A robot's camera head pans on one servo and tilts on another. This part stands on the pan servo and holds the tilt servo.

Datum: face of the pan horn, z up, y to the rear.

- Pan horn: 20 mm, four M3 threads on a 14 mm circle. Screw heads beside it rise to z = 0.5.
- Torso: a round opening of 50 mm, whose rim reaches z = 25.3. The part turns ±90° in it.
- Tilt servo: 39 mm across, 21 mm deep, from z = 36 to 76; M2.5 threads in its rear face at x = ±8, z = 44.
- Bracket legs swing round the tilt axis at z = 66 with 11 mm radius, from x = 25.5 outward on both sides.
- A camera lead with a moulded plug, 12.4 × 6.5 mm, must pass from behind the part's foot to ahead of the tilt servo.
- Load: 0.8 kg of head, 2 N m from either servo.
- 150 a year, no mould budget.

Crossing ways for a servo, a plug and a screwdriver would need a mould with several slides. Sintered PA12 makes them at no extra cost.

Below, a 46 mm stub passes the torso's opening with 2 mm all round. Only its middle touches the horn; the rest starts 2 mm higher, over the neighbouring screw heads. The stub is hollow, with a 3 mm wall and a 4 mm floor for the four M3 screws.

Above the torso it widens to a 78 × 50 mm block that ends at z = 54, 1 mm below the bracket's legs. The tilt servo sits 18 mm deep in a pocket of 39.5 × 21.3 mm, and two screws from the rear hold it through 3 mm of wall.

A 20 × 11 mm window in the stub's back lets the plug in. A 20 mm wide slot through the pocket's floor runs on ahead of the servo: the plug leaves by it, and before the servo is fitted the driver reaches the horn screws through it.

CAD program (build123d, mm):

```python
"""Neck, drawn at its height in the robot: the pan horn's face, the brief's z = 0, lies at z = 1204 here."""

from build123d import *

CLEAR = {2: 2.4, 2.5: 2.9, 3: 3.4, 4: 4.5, 5: 5.5, 6: 6.6, 8: 9, 10: 11}  # clearance holes
UP = (Align.CENTER, Align.CENTER, Align.MIN)
TORSO_TOP = 1228
SHOULDER_AT = (185, -4, 1143)
YOKE_HIGH = 110
NECK, NECK_STUB, NECK_TOP = (78, 50), 46, 1258
NECK_WAY = (20, 11)  # behind the stub and ahead of the servo: a moulded USB-C plug, 12.4 x 6.5, passes both
TILT_Z = 1270
SERVO, SERVO_AXIS, HORN, HORN_HIGH, HORN_BOLTS = (21, 40, 39), 10, 20, 6, 14
SERVO_BOLTS = ((7, 16), (-7, 16), (7, 26), (-7, 26))


def outline(points, plane=Plane.XZ):
    """A closed polygon as a sketch; on XZ it is the half section (radius, z) of a turned piece."""
    with BuildSketch(plane) as sketch:
        with BuildLine():
            Polyline(*points, close=True)
        make_face()
    return sketch.sketch


def yoke_z():
    return SHOULDER_AT[2] - YOKE_HIGH / 2


def servo_threads():
    """In the case's top, and in its side."""
    return ([(2.5, Pos(*p, SERVO[2] / 2), 6) for p in SERVO_BOLTS] + [(2.5, Pos(SERVO[0] / 2, 22, z) * Rot(0, 90, 0), 6) for z in (8, -8)])


def neck_foot():
    return yoke_z() + YOKE_HIGH + HORN_HIGH


def tilt_servo_place():
    return Plane((0, 0, TILT_Z), (0, 1, 0), (-1, 0, 0)).location


def neck_screw_places():
    return [tilt_servo_place() * at * Pos(0, 0, 3) for _, at, _ in servo_threads()[4:]]


foot, collar, seat = neck_foot(), TORSO_TOP + 3, TILT_Z + SERVO_AXIS - SERVO[1]
with BuildPart() as neck:
    revolve(outline([(0, foot), (HORN / 2 + 1, foot), (HORN / 2 + 3, foot + 2), (NECK_STUB / 2, foot + 2), (NECK_STUB / 2, collar), (0, collar)]), Axis.Z)
    with BuildSketch(Plane.XY.offset(collar)):
        RectangleRounded(*NECK, 20)
        with GridLocations(26, NECK[1], 2, 2):  # flutes
            Circle(2.5, mode=Mode.SUBTRACT)
    extrude(amount=NECK_TOP - collar)
    revolve(outline([(0, foot + 4), (NECK_STUB / 2 - 3, foot + 4), (NECK_STUB / 2 - 3, seat - 3), (0, seat - 3)]), Axis.Z, mode=Mode.SUBTRACT)
    with BuildSketch(Plane.XY.offset(seat)):  # the tilt servo's pocket
        with Locations((0, -0.15)):
            Rectangle(SERVO[2] + 0.5, SERVO[0] + 0.3)
        with GridLocations(58, 1, 2, 1):
            SlotOverall(26, 12, rotation=90)
    extrude(amount=NECK_TOP - seat, mode=Mode.SUBTRACT)
    with BuildSketch(Plane.XY.offset(seat - 3)):  # for the driver, and for the camera's lead with its plug
        with Locations((0, HORN / 2)):
            RectangleRounded(NECK_WAY[0], HORN + NECK_WAY[1], 1.5, align=(Align.CENTER, Align.MAX))
    extrude(amount=NECK_TOP - collar, mode=Mode.SUBTRACT)
    with Locations((0, 0, foot)):
        with PolarLocations(HORN_BOLTS / 2, 4, 45):
            Hole(CLEAR[3] / 2, 5)
    with Locations(Pos(0, NECK_STUB / 2, foot + 4 + NECK_WAY[1] / 2) * Rot(90, 0, 0)):
        Box(*NECK_WAY, 14, mode=Mode.SUBTRACT)
    with Locations(*neck_screw_places()):
        Hole(CLEAR[2.5] / 2, 4)
        Cylinder(2.6, NECK[1], align=UP, mode=Mode.SUBTRACT)

result = neck.part
```
